- What it does: one of two wheels that make a small robot hobble. Once a turn they must lift the body by 10 mm or more, then let its base stand fully on the floor.
- Datum: the drive shaft's axis, 15 mm above the floor when the base is down.
- Neighbour: a leg on that axis ends in an oblong peg, 3 by 4.2 mm and 6 mm long, which stands out of a flat shoulder. The wheel sits against the shoulder.
- The wheel's longest reach must lie along the peg's 3 mm direction, so that the pair works in step.
- Loads: the two wheels together lift up to 0.92 N, and carry up to 1.5 N as they set the body down. The motor gives 27 N mm in use; allow 40 N mm through one peg if a wheel jams.
- The pupil fits it by hand, and it must not drop off.
- Smooth tables, indoors. 400 a year.

A round disc held off its centre gives the lift with no extra moving part. I make it 35 mm across with the peg 11 mm from the middle. Its far rim reaches 28.5 mm from the shaft, which lifts the body 13.5 mm. Its near rim reaches only 6.5 mm, well short of the floor, so the base comes down. The lever costs 0.92 N × 10.7 mm = 9.9 N mm as the discs first touch, under half of what the motor gives.

Laser-cut 3 mm MDF suits a flat part, and leaves half of the 6 mm peg showing. The peg's hole is 4.4 by 3.2 mm. Four nibs, two on each long side, pinch the peg's 4.2 mm faces together by 0.3 mm and keep the disc from rocking. The nibs on a side are 2.4 mm apart, so a jam puts about 40/2.4 = 17 N on each side of the hole, with 4.7 mm of wood between it and the rim. There is a 4 mm hole at the centre. The peg also goes in half a turn round, and with one disc fitted so, one or the other always keeps the base from standing fully on the floor. The pupil's instructions must therefore say that both centre holes go on the same side of the shaft.

The bare rim has little grip and will slip at times.

The model, in OpenSCAD:

```openscad
// Disc. The origin is the disc's centre, on the face against the shoulder; the drive shaft's axis runs along Z through (0, 11).

$fn = 96;

SHEET = 3;
PLAY = 0.2;  // the hole is this much longer and wider than the peg
NIB_R = 1;
CRUSH = 0.15;  // nibs stand this far into each side of a tongue: 0.3 of grip, 0.1 with both parts 0.1 off size
NIB_BACK = NIB_R - CRUSH;
PEG_NIB_PITCH = 2.4;
PEG_HIGH = 4.2;
PEG_THICK = 3;
DISC_D = 35;
DISC_HOLE = 4;
THROW = 11;

eps = 0.01;

// An opening with play round a tongue, which pairs of crush nibs grip along x.
module nibbed_slot(gripped, across, nibs_at = [0]) {
    difference() {
        square([gripped + PLAY, across + PLAY], center = true);
        for (s = [-1, 1], y = nibs_at)
            translate([s * (gripped / 2 + NIB_BACK), y])
                circle(NIB_R);
    }
}

module peg_hole() {
    nibbed_slot(PEG_THICK, PEG_HIGH, [-PEG_NIB_PITCH / 2, PEG_NIB_PITCH / 2]);
}

module disc() {
    difference() {
        cylinder(d = DISC_D, h = SHEET);
        translate([0, 0, -eps])
            linear_extrude(SHEET + 2 * eps) {
                circle(d = DISC_HOLE);
                translate([0, THROW])
                    rotate(90)
                        peg_hole();
            }
    }
}

disc();
```
